- Base of a paint pressure regulator. It holds control air, up to 7 bar, under a diaphragm. Dry air only; no paint.
- Datum: its top rim face, depths downward.
- On the rim: a gasket, 67 mm bore and 93.7 mm outside, clamped by six 1/4-20 screws on an 81 mm circle. They reach up to 16 mm deep and pull 11 kN each.
- Inside 67 mm the diaphragm flexes and may bulge below the rim face.
- Under the diaphragm hangs a nut, 49 mm across, its underside 5 mm deep at rest. It must land on a solid stop after 1.5 mm of travel, with up to 4.8 kN.
- Below the nut, a 26 mm hub and a stem end reach 15.2 mm deep at rest.
- Air enters from the side by a 1/8 NPT female port, and must reach the diaphragm even when the nut has landed.
- Mass under 0.5 kg. 2,000 a year.

Mass and dry air point to aluminium: 130 cm³ of 6061 weighs 0.35 kg, where stainless would weigh 1.0 kg. It is turned from bar and anodised, so every recess opens upward.

- The 67 mm recess is 2 mm deep and gives the diaphragm room.
- The 53 mm recess clears the nut by 2 mm all round. Its floor, 6.5 mm deep, is the stop.
- The 31 mm well clears the hub by 2.5 mm. At 18.5 mm deep, it leaves 1.8 mm under the stem when the nut has landed.

The screw holes run right through, so the air port sits midway between two of them. Its passage opens into the well, which the landed nut covers. A 3 mm bypass therefore rises from the passage to the floor of the 67 mm recess, outside the nut.

The part in CadQuery (millimetres):

```python
"""Housing. z = 0 is its underside and z points up; the top rim face, from which the brief measures depths, is at z = 23.5."""

from math import radians, tan
import cadquery as cq

AIR_THREAD_D, AIR_THREAD_CORE = 10, 8.7  # 1/8-27 NPT female, taper-tapped 1:16 from 10.3 at the mouth; drawn plain at its mean diameter
SCREW_THREAD_D = 6.35  # 1/4-20 UNC
BREAK = 0.3  # broken edges
CARBIDE_POINT = 140
BODY_D = 93.7
SCREW_CIRCLE = 81
SCREW_COUNT = 6
SCREW_START = 30
SCREW_R = SCREW_CIRCLE / 2
HOUSING_H = 23.5
AIR_ANGLE, AIR_Z = 240, 8
AIR_THREAD_L, AIR_MOUTH_L, AIR_PASSAGE_D = 12, 14, 5  # the tap's tip at gauge depth: 9 of full thread for a fitting's 7
CHAMBER_D, CHAMBER_FLOOR = 67, 21.5  # room for the diaphragm to flex
STEP_D = 53  # the jam nut lands here
WELL_D, WELL_FLOOR = 31, 5
BYPASS_D, BYPASS_R = 3, 30  # takes air to the diaphragm while the jam nut covers the well
RIM_GASKET_T = 3  # fibre sets by up to a quarter when clamped; drawn as cut
WASHER_T = 3
JAM_T = 5
DROP = 1.5  # travel below rest, so that the valve still shuts when the gaskets have settled
DIAPHRAGM_Z = HOUSING_H + RIM_GASKET_T
JAM_Z = DIAPHRAGM_Z - WASHER_T - JAM_T
STEP_Z = JAM_Z - DROP


def drill_point(d, angle=CARBIDE_POINT):
    return d / 2 / tan(radians(angle / 2))


# (diameter, z) points
HOUSING_RECESS = [(CHAMBER_D + 2 * BREAK, HOUSING_H), (CHAMBER_D, HOUSING_H - BREAK), (CHAMBER_D, CHAMBER_FLOOR),
                  (STEP_D, CHAMBER_FLOOR), (STEP_D, STEP_Z), (WELL_D, STEP_Z), (WELL_D, WELL_FLOOR), (0, WELL_FLOOR)]
HOUSING_SECTION = [(0, 0), (BODY_D - 2 * BREAK, 0), (BODY_D, BREAK), (BODY_D, HOUSING_H), *HOUSING_RECESS]

housing = (
    cq.Workplane("XZ")
    .polyline([(d / 2, z) for d, z in HOUSING_SECTION])
    .close()
    .revolve(360, (0, 0, 0), (0, 1, 0))
)

screw_holes = (
    cq.Workplane("XY")
    .polarArray(SCREW_R, SCREW_START, 360, SCREW_COUNT)
    .circle(SCREW_THREAD_D / 2)
    .extrude(HOUSING_H)
)

# (diameter, z) points, z outward from the body's round side: the thread, then the passage to the well
passage = [(0, 1), (AIR_THREAD_D, 1), (AIR_THREAD_D, -AIR_THREAD_L), (AIR_THREAD_CORE, -AIR_THREAD_L),
           (AIR_THREAD_CORE, -AIR_MOUTH_L),
           (AIR_PASSAGE_D, -AIR_MOUTH_L - drill_point(AIR_THREAD_CORE - AIR_PASSAGE_D)),
           (AIR_PASSAGE_D, -BODY_D / 2), (0, -BODY_D / 2)]
air_hole = (
    cq.Workplane("XZ", origin=(BODY_D / 2, 0, AIR_Z))
    .polyline([(z, d / 2) for d, z in passage])
    .close()
    .revolve(360, (0, 0, 0), (1, 0, 0))
    .rotate((0, 0, 0), (0, 0, 1), AIR_ANGLE)
)

bypass = (
    cq.Workplane("XY", origin=(0, 0, AIR_Z))
    .center(BYPASS_R, 0)
    .circle(BYPASS_D / 2)
    .extrude(CHAMBER_FLOOR - AIR_Z)
    .rotate((0, 0, 0), (0, 0, 1), AIR_ANGLE)
)

result = housing.cut(screw_holes).cut(air_hole).cut(bypass)
```
